When a server drive tray is unlocked, its front lever must jump out far enough to be gripped. This spring drives it. Positions are in mm from the lever's pivot axis.

- It sits round a 2.6 mm pivot pin, in a pocket 5.7 high that is open to the front.
- The pocket's floor lies 2.1 behind the axis. The pocket reaches 13.4 towards the lever's free end.
- The lever's inner face lies 3.7 in front of the axis when shut.
- Torque on the lever: at least 10 N·mm from shut to 17° open, and still some at the full 50°.
- Dry air up to 60 °C, indoors.
- It is laid in by hand before the pin goes through.
- 200,000 are needed each year.

A torsion coil fits round the pin and needs no other support. It is wound from 0.6 mm stainless 301 spring wire, about 6.5 turns at 3.6 mm mean diameter once the shut lever has wound it up. That leaves 0.2 mm all round the pin, and the coil is 5.1 mm high in the 5.7 mm pocket.

The rear leg lies flat on the pocket's floor. The front leg leans out by 9.2°, so that its end touches the shut lever. Both are 10 mm long, within the pocket's 13.4 mm.

The rate is 190,000 x 0.6⁴ / (64 x 3.6 x 6.5) = 16 N·mm per radian. Wound 75° from free when shut, the spring gives about 21 N·mm. It still gives about 17 N·mm at 17° and 7 N·mm at 50°. The bending stress when shut is 32 x 21 / (π x 0.6³), about 1,000 MPa, which calls for hard-drawn spring wire.

The model, in CadQuery:

```python
"""Lever spring, as fitted with the lever shut.

Make it to its free shape, not to this one: front leg 75° further out, about 6.3 turns at 3.7 mm mean diameter.
"""

from math import asin, cos, degrees, radians, sin
import cadquery as cq

SHEET = 1                                            # thickness of the lever
PIVOT_Y = 4.7
WIRE = 0.6
WIND_R = 1.8
WIND_PITCH = 0.7
WIND_TURNS = 6
WIND_LEG = 10
SPLAY = round(degrees(asin((PIVOT_Y - WIND_R - SHEET - WIRE / 2) / WIND_LEG)), 1)   # the front leg leans out to the lever's web
WIND = 360 * WIND_TURNS + 180 - SPLAY
WIND_H = WIND_PITCH * WIND / 360


def spring_path():
    """Rear leg, coils and front leg of the lever spring, about the pivot."""
    coils = (
        cq.Wire.makeHelix(WIND_PITCH, WIND_H, WIND_R)
        .rotate(cq.Vector(0, 0, 0), cq.Vector(0, 0, 1), -90)
        .rotate(cq.Vector(0, 0, 0), cq.Vector(1, 0, 0), 180)
        .Edges()[0]
    )
    end = coils.endPoint()
    leg = cq.Vector(-WIND_LEG * cos(radians(SPLAY)), -WIND_LEG * sin(radians(SPLAY)), 0)
    return cq.Wire.assembleEdges([
        cq.Edge.makeLine(cq.Vector(-WIND_LEG, WIND_R, 0), cq.Vector(0, WIND_R, 0)),
        coils,
        cq.Edge.makeLine(end, end + leg),
    ])


spring = (
    cq.Workplane("YZ", origin=(-WIND_LEG, WIND_R, 0))
    .circle(WIRE / 2)
    .sweep(spring_path(), isFrenet=True, transition="transformed")
)

result = spring
```
